A book scanner's welded steel cabinet stands on a 5 mm floor plate with castors, and needs a rail along its left side and one along its rear. Each rail lies on the plate between two upright posts, 50 mm square, whose facing sides are 680 mm apart; it is welded to both posts and to the plate, and nothing is screwed to it. On top of the left one, 41 mm behind the front post, a door jamb of 2 mm sheet is welded. Each rail should bear 900 N anywhere along its length, about one wheel's share when three castors are taken to carry the cabinet. The frame is powder coated after welding and stays indoors. We need 60 a year.

The rail joins 50 mm posts, so I use 50 × 50 × 3 square tube in S235: the faces come flush for the covers, and it welds to posts and plate without preparation. It is sawn square to 680 mm, the clear distance between the posts.

With 900 N at mid-span and the ends taken as free to turn, the moment is 900 × 680 / 4 = 153 N m. The section modulus is about 8,000 mm³, so the stress is 19 MPa. Strength doesn't decide the wall; matching the posts does.

Welding closes both ends, and the trapped air would blow through the last of the weld. A 3.5 mm vent at mid-length, in one wall only, lets it out. It faces up, away from the floor plate.

The model, in CadQuery:

```python
"""Plain foot rail, drawn along z from the middle of one end; +Y is up in the cabinet."""

import cadquery as cq

HALF = 390
TUBE, TUBE_WALL, TUBE_R = 50, 3, 4
INNER = HALF - TUBE


def tube(width, height, wall, radius, length):
    """Rectangular steel tube along z."""
    bore = (
        cq.Workplane("XY")
        .rect(width - 2 * wall, height - 2 * wall)
        .extrude(length)
        .edges("|Z")
        .fillet(radius - wall)
    )
    return (
        cq.Workplane("XY")
        .rect(width, height)
        .extrude(length)
        .edges("|Z")
        .fillet(radius)
        .cut(bore)
    )


part = tube(TUBE, TUBE, TUBE_WALL, TUBE_R, 2 * INNER)
hole = cq.Workplane("XZ", origin=(0, 0, INNER)).circle(3.5 / 2).extrude(-TUBE)

result = part.cut(hole)
```
